On top of a robot's base reducer, a ring must close the grease space, carry a 50 × 58 × 4 lip seal round the spinning input shaft, and hold a cable tube (42 mm outside, with a 72 mm flange and four M3 screws on a 65 mm circle) upright on the axis. Take the turret's floor as zero, positive upward: the ring lies in a recess 134.5 mm across and 3 mm deep, round a 100 H7 bore, and the seal sits from 1 to 5 with the tube's flange on the face at 5. Fifteen M6 cap screws on a 122 mm circle pass down through the 8 mm floor into the reducer with their heads over the recess, and the reducer's hub, 66 mm across, spins up to 1 mm below zero. The yearly need is 1,500.

The reducer's fifteen M6 screws already surround the place, so I let them clamp the ring too. Its 134 mm flange is 3 mm thick and has fifteen 6.6 mm holes, which saves a second set of screws. The heads press on it directly, and mild steel takes that better than aluminium would.

A 99.98 mm spigot, 3 mm long, centres the ring in the 100 H7 bore, so the seal runs true to the shaft. The spigot is bored to 90 mm and clears the 66 mm hub by 12 mm all round. The middle rises to 5 mm over a 74 mm diameter, giving depth for the 58 mm seal bore and four through-tapped M3 holes for the tube.

All the fits are round and coaxial, so it is turned, then drilled and tapped on the mill and zinc-plated. Liquid gasket under the flange seals the joint. The M3 holes open into the grease space below, so their screws are set with threadlocker and the tube's flange is bedded on liquid gasket too.

The model, in CadQuery:

```python
"""J1 sleeve holder."""

import cadquery as cq

CLEARANCE = {3: 3.4, 4: 4.5, 5: 5.5, 6: 6.6}
SLIP = 0.02
J1_HOLDER_PILOT = 100

pilot_r = (J1_HOLDER_PILOT - SLIP) / 2
edge = 0.4

profile = [
    # outside, upward
    (pilot_r - edge, -3),
    (pilot_r, -3 + edge),
    (pilot_r, 0),
    (67, 0),
    (67, 3),
    (37, 3),
    (37, 5 - edge),
    (37 - edge, 5),
    # bore, downward
    (29 + edge, 5),
    (29, 5 - edge),
    (29, 0),
    (45, 0),
    (45, -3 + edge),
    (45 + edge, -3),
]

result = (
    cq.Workplane("XZ")
    .polyline(profile)
    .close()
    .revolve(360, (0, 0), (0, 1))
    # clearance for the reducer's M6 output screws
    .faces(">Z")
    .workplane(origin=(0, 0, 0))
    .polarArray(122 / 2, 0, 360, 15)
    .hole(CLEARANCE[6])
    # M3 threads for the sleeve's screws
    .faces(">Z")
    .workplane(origin=(0, 0, 0))
    .polarArray(65 / 2, 45, 360, 4)
    .hole(3)
)
```
